- Job: ties one corner post of a small welded steel tower to a wooden board.
- Post: 20 x 20 x 2 mm steel angle standing on the board; the outer face of one leg is the datum and is free over its full 20 mm width.
- Board: 15 mm thick. An M4x20 screw with a 0.8 mm washer comes up through it, 13 mm out from the datum face and on the leg's centre line.
- One fitter tightens the screw from below, with nobody holding anything on top.
- Worst load: a shove at the tower's top lifts the post with 420 N at this screw.
- The tower is painted after welding and stands indoors.
- Four are needed a year.

The screw is tightened from below by one person, so the thread has to be in the tab itself. I saw it from 16 x 4 mm flat bar in S235, which welds well, and drill and tap it M4. Four millimetres of steel give nearly six turns of thread, and the screw, with 19.8 mm of washer, board and tab to pass, ends just about flush.

The tab is 22 mm long with its hole 13 mm from the post, leaving 9 mm beyond the hole's centre. At 16 mm wide it leaves 2 mm of the leg on each side for the weld.

Lifted with 420 N, it bends at the weld: 420 x 13 = 5,460 N mm over 16 x 4² / 6 = 42.7 mm³, or 128 MPa. S235 yields at 235, so 4 mm is enough.

CAD program (OpenSCAD, mm):

```openscad
// Foot tab.

$fn = 96;

TAB_L = 22;
TAB_W = 16;
TAB_T = 4;
TAB_HOLE = 13;
TAB_HOLE_D = 4;
eps = 0.01;

difference() {
    translate([0, -TAB_W / 2, 0])
        cube([TAB_L, TAB_W, TAB_T]);
    translate([TAB_HOLE, 0, -eps])
        cylinder(d = TAB_HOLE_D, h = TAB_T + 2 * eps);
}
```
